Rear wall of a robot's steel turret frame. The arm that carries the trowel head hangs behind it.

Datum: top of the base plate, on the centreline; + is left.
- Behind: two 40 mm square posts at ±120, each with M8 screws 21 and 121 up; a 40 mm square tube, 190 long, centred 134 up.
- In front: two 5 mm webs, from ±100 to ±105.
- Junction box behind, with a 10 mm aluminium end plate between it and this wall from 161 up: M5 screws through both at ±30, 180 and 220 up; 26 mm cable bush at +8, 200 up.
- 16 mm grommet at -68, 86 up.
- A 38 mm actuator tube passes through on the centreline, its axis 3 to 19 up.
- Hood inside: ±153.5 up to 183, narrowing to ±102 at 249.
- Load with the head fully raised: 2.4 kN rearward, 1 kN down and 440 Nm about the foot.

Indoors of the hood, damp. 100 a year.

The load tips this wall backward, and the two webs in front hold it. The plate only has to pass the pull from posts and tube into them. The webs stand 15 inside the post screws, so the plate spans little and 6 mm of S235 is enough to weld and stay flat.

The outline fills the hood: 280 wide at the foot, 304 from 12 to 181 up, then sloping in to 220 wide at 233. It also closes most of the hood's rear.

A notch 56 wide and 48 high at the foot lets the actuator swing, with 9 at each side and about 9 above at its highest. The feet on both sides of it are welded to the base.

Screw holes are 9 for M8 and 5.5 for M5. All features lie in one plane, so one laser cut makes the part; it is coated with the welded frame.

The part in CadQuery (millimetres):

```python
"""Bulkhead. z = 0 is the ground under the robot, so the brief's datum, the top of the base plate, is at z = 364 (FLOOR_Z).
x = 0 is the swing axis, with +x to the front; +y is left."""

import cadquery as cq

SIDES = (-1, 1)  # right, left
CLEAR = {3: 3.4, 4: 4.5, 5: 5.5, 6: 6.6, 8: 9, 10: 11, 12: 13.5}  # ISO 273 medium
HULL_Z = (100, 276)
DECK_T = 8
DECK_Z = HULL_Z[1] + DECK_T
DRUM_H = 26
SEAT_T = 12
PILOT = 2
RING_Z = DECK_Z + DRUM_H + SEAT_T - PILOT
RING_H = 30
RING_STEP = 6
TURRET_Z, BASE_T, FRAME_PLATE = RING_Z + RING_STEP + RING_H - PILOT, 10, 6
FLOOR_Z = TURRET_Z + BASE_T
TURRET_X = (-450, 140, 178)
TURRET_Y = 155
TURRET_EAVES = 550
TABLE_Z = 375
BOX_Z = 564
BOX_HOLE_Y = 8
BOX_SCREWS = [(s * 30, BOX_Z + e * 20) for s in SIDES for e in SIDES]
POST = 40
POST_Y = 120
POST_SCREWS = (385, 485)
LEAD_HOLE = (-68, 450)  # y, z in the bulkhead
CHEEK_Y = POST_Y + POST / 2


def mirrored(*points):
    """The corners on +x, completed by their mirror images."""
    return [*points, *[(-p[0], *p[1:]) for p in points[::-1]]]


def make_bulkhead():
    x, y = TURRET_X[0], TURRET_Y - 3
    notch_z = FLOOR_Z + 48
    notch_corners = cq.selectors.BoxSelector((x - 1, -29, notch_z - 1), (x + FRAME_PLATE + 1, 29, notch_z + 1))
    return (
        cq.Workplane("YZ", origin=(x, 0, 0))
        .polyline(mirrored((28, notch_z), (28, FLOOR_Z), (CHEEK_Y, FLOOR_Z), (y, TABLE_Z + 1), (y, TURRET_EAVES - 5), (y - 42, 597)))
        .close()
        .extrude(FRAME_PLATE)
        .edges("|X")
        .edges(notch_corners)
        .fillet(12)
        .copyWorkplane(cq.Workplane("YZ", origin=(x + FRAME_PLATE, 0, 0)))
        .pushPoints([(s * POST_Y, z) for s in SIDES for z in POST_SCREWS])
        .hole(CLEAR[8])
        .pushPoints(BOX_SCREWS)
        .hole(CLEAR[5])
        .pushPoints([(BOX_HOLE_Y, BOX_Z)])
        .hole(26)
        .pushPoints([LEAD_HOLE])
        .hole(16)
    )


result = make_bulkhead()
```
